A shooter raises the head of a rifle rest by turning a pinion shaft through about three quarters of a turn. The part wanted is what the hand holds.

- Datum: the shoulder of the shaft, z = 0, with z pointing outward along the shaft.
- The shaft is 14 mm in diameter up to the shoulder. Beyond it is a seat 9.95 mm in diameter and 14 mm long.
- The seat has a flat 4 mm from the axis, from z = 2 to the end.
- Torque: 1.7 Nm to lift the load, 5 Nm when forced against the end of travel.
- The bench can come as near as 37 mm below the axis; leave 10 mm for fingertips.
- It must come off with a hexagon key, and must not slip in an oily hand.
- Outdoor use; 300 a year.

Lifting takes 1.7 Nm. On a 47 mm knob that is 1.7 / 0.0235 = 72 N at the rim, shared between thumb and fingers. The knob still leaves 13.5 mm above the bench at its lowest.

Sixteen shallow flutes, 0.9 mm deep, give an oily hand something to push on. They are milled after turning. The material is 6061 aluminium, anodised black.

The 10 mm bore is 15 mm deep, 1 mm more than the seat, so the knob lands on the shaft's shoulder. With a thickness of 19 mm, 4 mm of closed face remains outside. An M5 thread for a set screw runs in from the rim at z = 8, the middle of the shaft's flat. It comes out on a land between two flutes, where the drill starts square.

The part in FreeCAD (millimetres):

```python
"""Coarse knob."""

import math

import FreeCAD as App
import Part
from FreeCAD import Vector

edge = 0.5
seat_d = 10
seat_l = 14
coarse_set_m = 5
coarse_set_z = 8
coarse_knob_d = 47
coarse_knob_t = 19
flutes = 16
flute_r = 8
flute_depth = 0.9

knob = Part.makeCylinder(coarse_knob_d / 2, coarse_knob_t)
bottom = [e for e in knob.Edges if e.CenterOfMass.z < 0.001]
knob = knob.makeChamfer(edge, bottom)
top = [e for e in knob.Edges if e.CenterOfMass.z > coarse_knob_t - 0.001]
knob = knob.makeChamfer(1, top)

flute_cutters = []
flute_pos = coarse_knob_d / 2 + flute_r - flute_depth
for i in range(flutes):
    angle = math.radians(180 / flutes + i * 360 / flutes)
    center = Vector(flute_pos * math.cos(angle), flute_pos * math.sin(angle), 0)
    flute_cutters.append(Part.makeCylinder(flute_r, coarse_knob_t, center))

seat = Part.makeCylinder(seat_d / 2, seat_l + 1)
set_screw = Part.makeCylinder(
    coarse_set_m / 2, coarse_knob_d, Vector(0, 0, coarse_set_z), Vector(0, -1, 0)
)

result = knob.cut(flute_cutters).cut(seat).cut(set_screw).removeSplitter()
Part.show(result)
```
